Between a gripper's two sliders run two short roller cages. The sliders move equally in opposite directions, so the cages should stand still, but over many strokes they creep. This part holds them in place, to 0.2 mm or so.

Depths are from the back of the head, lengths from its axis. The sliders' facing sides are 0.8 mm apart, hardened steel, greased, and move up to 15 mm. The cages are strips 28 mm long, 5 high and 0.5 thick in that gap, centred on the axis at depths 11.8 and 18.3. Above, the head's face is at 6.8, with two holes of 2.3 mm, 2.5 deep, 15.2 mm either side of the axis. Jaw blocks pass below at 21.4. The only load is the cages' slight push. 1,500 a year.

Everything has to fit a 0.8 mm gap, so the keeper is flat: phosphor bronze sheet, 0.6 mm thick, with 0.1 mm to each slider. Bronze runs well on hard steel when it rubs.

It has the shape of a wide H. Two upright ears, 2 mm wide, stand just beyond the cages' ends. They are 28.4 mm apart inside, which gives the 28 mm cages 0.2 mm each way. A strip 1.1 mm high joins them through the 1.5 mm space between the upper and lower cage.

The ears reach 2 mm up into the head's holes, and that alone keeps the keeper from moving along. The sliders hold it from both sides and the lower cage from below, so it needs no screw. The lower ends stop at depth 20.5, clear of the jaw blocks.

The outline is laser cut and then tumbled, since a burr would scrape the sliders. The ears' rounded corners help them into the holes.

CAD program (FreeCAD, mm):

```python
"""Cage keeper. Between two jaws that move apart the middle cages stand still; it keeps them from creeping, with its ears in two holes of the head."""

import FreeCAD as App
import Part
from FreeCAD import Vector

LEAD = 0.5  # radius of the ears' corners, and room above the ears in their holes
RIDGE_T = 6.8
MIDDLE_Z = (-11.8, -18.3)  # middles of the two cages; heights count up from the head's back, so depths are negative
RUN = 0.3  # from the sliders' undersides up to the ears' lower ends
BAR_BOTTOM = -20.8
ROLLER_PITCH = 4
CAGE_W = 5
MIDDLE_ROLLERS = 7
KEEPER_T = 0.6
KEEPER_PLAY = 0.2
EAR_W = 2
EAR_DEEP = 2.5
EAR_Y = MIDDLE_ROLLERS * ROLLER_PITCH / 2 + KEEPER_PLAY + EAR_W / 2


def span(x, y, radius=0):
    """A plate between two x and two y."""
    plate = Part.makeBox(abs(x[1] - x[0]), abs(y[1] - y[0]), KEEPER_T, Vector(min(x), min(y), 0))
    if radius:
        corners = [e for e in plate.Edges if e.BoundBox.ZLength > KEEPER_T / 2]
        plate = plate.makeFillet(radius, corners)
    return plate


def across(width):
    return -width / 2, width / 2


def make_keeper():
    """x along the head, y up."""
    web = span(across(2 * EAR_Y), (MIDDLE_Z[1] + CAGE_W / 2 + KEEPER_PLAY, MIDDLE_Z[0] - CAGE_W / 2 - KEEPER_PLAY))
    ears = [
        span((y - EAR_W / 2, y + EAR_W / 2), (BAR_BOTTOM + RUN, EAR_DEEP - RIDGE_T - LEAD), LEAD)
        for y in (EAR_Y, -EAR_Y)
    ]
    return web.multiFuse(ears).removeSplitter()


result = make_keeper()
Part.show(result)
```
